- Lengthens the way through air between a neutral bar and an earthed steel bracket in a panelboard. The aim is 25.4 mm round the bracket's upper edge, at the height of the bar; bare, the gap is 7.1 mm.
- Datum: the corner where the bracket's inner face meets its upper edge. x runs toward the neutral bar, y upward, h forward from the mounting pan, in mm.
- Bracket: a flat leg from x −2.5 to 0 and y −32 to 0. It rises from the pan at h 0 to an arm whose underside is at h 129.
- Neutral bar: its nearest corner is at x 7, y 1.35, from h 23 to 43.
- The bracket is already finished and has no holes in this leg.
- No load beyond handling during wiring; dry indoor air.
- 2,000 pieces a year.

The bar ends almost level with the bracket's upper edge, so a flat sheet on the inner face would leave the short way round that edge open. The liner is an angle: one side covers the 32 mm face, and a flap turns over the edge and runs back to x −10, well behind the leg.

The way now goes 17.0 mm from the bar to the flap's end, 1 mm round it and 7.6 mm back to the steel: 25.6 mm in all.

The flap stands 1 mm off the edge. This gives room for the 1 mm inside radius of the fold, so the steel corner doesn't push the liner off its face.

It reaches from h 2 to 118, which is 21 mm past the bar toward the pan, 75 mm past it at the front, and clear of the bracket's arm. Round the end near the pan the way is only 23.7 mm: 21.9 mm to the liner, 1 mm across its end and 0.8 mm to the steel, which curves away there into its foot. The aim is set at the height of the bar, but an arc takes the shortest way, so this one must reach 25.4 mm too. For that the bar must stand 2 mm further forward, from h 25 to 45: 23.8 mm, 1 mm and 0.8 mm then make 25.6 mm. The liner is glued on, because a fixing hole would open a new short way.

Vulcanised fibre 1 mm thick insulates and can be folded hot. A steel-rule die cuts the blank cheaply at 2,000 a year.

The model, in CadQuery:

```python
"""Bracket liner. It wraps the edge of the left panel bracket, so that the way round it from the neutral bars is 1 in.
The origin is on the leg's inner face, at the middle of its 32 mm width: x runs up the panel, y is the height above the pan (h in the brief), and z runs toward the neutral bar."""

import cadquery as cq

LINER_T = 1
POST_W = 32
POST_LINER_FROM, POST_LINER_TO, POST_LINER_FLAP = 2, 118, 10

edge = POST_W / 2 + LINER_T
radius = LINER_T  # inside the bend

# Section of bent sheet (x, z), extruded down along y
liner = (
    cq.Workplane("XZ", origin=(0, POST_LINER_TO, 0))
    .moveTo(-POST_W / 2, 0)
    .lineTo(edge - radius, 0)
    .tangentArcPoint((edge, -radius), relative=False)
    .lineTo(edge, -POST_LINER_FLAP)
    .lineTo(edge + LINER_T, -POST_LINER_FLAP)
    .lineTo(edge + LINER_T, -radius)
    .tangentArcPoint((edge - radius, LINER_T), relative=False)
    .lineTo(-POST_W / 2, LINER_T)
    .close()
    .extrude(POST_LINER_TO - POST_LINER_FROM)
)

result = liner
```
